Chips and coolant fall on the open centre of a three-jaw gripper, where a wedge moves beneath. A cover has to keep them out. Sizes in mm from the centre of the cover's underside.
- It lies in a hexagonal recess, 42.2 across flats, 1 deep, corner radius 4.35, with flats facing 30°, 90° and so on.
- The recess has three M4 threads, at radius 16 and at 30, 150 and 270°. Their mouths are countersunk at 90° to 5.8, to clear screw heads that reach below the cover.
- Jaw tails slide 0.27 below the underside; the wedge rises to 0.3 below it.
- Raised finger pads at 90, 210 and 330° come in to 21.24 from the axis, just outside the recess.
- No working load beyond falling chips and cleaning. 600 a year.

This is a flat guard in a wet place, so it is laser-cut from 1.5 mm stainless 304, countersunk in a jig and tumbled. It needs no coating and no forming tool.

The hexagon is 41.5 mm across flats with 4 mm corner radii. That leaves 0.35 mm all round in the recess and 0.49 mm to the finger pads when the jaws are closed.

The sheet is thicker than the recess is deep and stands 0.5 mm proud. Its underside stays flat, because the jaw tails pass only 0.27 mm below.

The cover stops falling chips but doesn't seal: coolant and fine chips can still creep in through that 0.27 mm gap. Where coolant runs, the user therefore swaps the plug in the body's M5 purge port for an air line, so that air blows outward through the gap. The gripper comes with the plug in, and without this air coolant still gets in.

The holes are 6.3 mm, opened at 90° to 8.4 mm for countersunk M4 screws. The 7.5 mm heads bear on this cone and finish level with the top, so they don't snag a wiping cloth.

The part in CadQuery (millimetres):

```python
"""Cover."""

import math

import cadquery as cq

FLANK_ANGLES = (30, 150, 270)
COVER_AF = 41.5
COVER_T = 1.5
COVER_CORNER = 4
COVER_SCREW_R, COVER_HOLE, COVER_SINK_D = 16, 6.3, 8.4


cover = (
    cq.Workplane("XY")
    .polygon(6, COVER_AF / math.cos(math.radians(30)))
    .extrude(COVER_T)
    .edges("|Z")
    .fillet(COVER_CORNER)
    .faces(">Z")
    .workplane()
    .polarArray(COVER_SCREW_R, FLANK_ANGLES[0], 360, 3)
    .cskHole(COVER_HOLE, COVER_SINK_D, 90)
)

result = cover
```
